We need the nut that a pipette's setting spindle screws through. It slides with the plunger and must never turn.

At rest its top lies against a flat wall, z 0, with 5.4 N behind it; the wall has a 9.4 mm hole. From there it moves 18 mm down. The aluminium spindle has a 7 x 1.5 mm thread. An 8 mm hexagonal shoulder stops against the nut from below, and an 8.6 mm stem from above. At full volume the shoulder stands 0.5 mm below the nut. The thread starts 3 mm above the shoulder.

Two ribs hang from the wall at +y and -y to key it. They are 2 mm wide at z 0, tapering 0.5° a side, with inner edges 7.2 mm from the axis, and reach down to z -34.4. A third such rib at -x must not be touched; from 9 mm out it is 3.6 mm wide. The chamber is 18.7 mm across y, and other parts begin at z -35.4.

One turn is 100 µL; slack at rest may cost 0.5 µL. Torque reaches 80 N mm. It runs dry. Quantity: 100,000 a year.

POM runs dry on both the aluminium thread and the plastic ribs. The nut is injection moulded, and the thread's core unscrews.

With 18 mm of travel above parts at z -35.4, it can be 17.4 mm long at most. I make it 16.5 mm, which gives 11 pitches to steady the spindle, or 9.3 at full volume, and leaves 0.9 mm clear, or 0.4 mm with the dial against its upper stop.

Only the top needs to reach the ribs. The body is therefore an 11 mm hub with 2 mm of wall, and a flange 17.6 mm across and 2.5 mm thick sits at the upper end, where the ribs are widest. Its two key slots are 2.1 mm wide. The 0.1 mm of play at about 8 mm radius is 0.7°, or 0.2 µL. Play grows to 0.4 mm at the bottom of the stroke, where nobody sets the volume. The third slot is 2.6 mm wide and stays clear of its rib by 0.3 mm a side.

CAD program (build123d, mm):

```python
"""Adjustment nut. Here z 0 is its lower end; its top, at z 16.5, lies against the wall."""

from math import radians, tan
from build123d import *

DRAFT = 0.5  # degrees a side
SLOPE = tan(radians(DRAFT))
CLOSE_PLAY = 0.1
GUIDE_W = 2
GUIDE_Y = 7.2
SCREW_D = 7
NUT_D, NUT_HUB_D, NUT_H, NUT_FLANGE_T = 17.6, 11, 16.5, 2.5


def revolved(*points):
    """A round body about Z from its (radius, height) corners."""
    with BuildPart() as body:
        with BuildSketch(Plane.XZ):
            Polygon(*points, align=None)
        revolve(axis=Axis.Z)
    return body.part


def pin(d, wide, narrow, x=0):
    """A drafted peg or cored hole, d across at height wide."""
    return Pos(x, 0) * revolved((0, wide), (d / 2, wide), (d / 2 - SLOPE * abs(narrow - wide), narrow), (0, narrow))


def patch(x0, x1, y0, y1):
    """A rectangle and its mirror image across X."""
    with BuildSketch() as outline:
        with Locations(*[((x0 + x1) / 2, side * (y0 + y1) / 2) for side in (1, -1)]):
            Rectangle(x1 - x0, y1 - y0)
    return outline.sketch


def corner(builder, d, height):
    """The round edge of that diameter at that height."""
    return min(builder.edges().filter_by(GeomType.CIRCLE), key=lambda edge: abs(edge.radius - d / 2) + abs(edge.arc_center.Z - height))


with BuildPart() as nut:
    add(pin(NUT_D, NUT_H, NUT_H - NUT_FLANGE_T))
    add(pin(NUT_HUB_D, NUT_H, 0))
    fillet(corner(nut, NUT_HUB_D, NUT_H - NUT_FLANGE_T), 0.8)
    Hole(SCREW_D / 2)
    extrude(patch(-(GUIDE_W + CLOSE_PLAY) / 2, (GUIDE_W + CLOSE_PLAY) / 2, GUIDE_Y - 0.15, NUT_D), amount=NUT_H, mode=Mode.SUBTRACT)
    extrude(patch(-NUT_D, 0.3 - GUIDE_Y, 0, GUIDE_W / 2 + 0.3), amount=NUT_H, mode=Mode.SUBTRACT)

result = nut.part
```
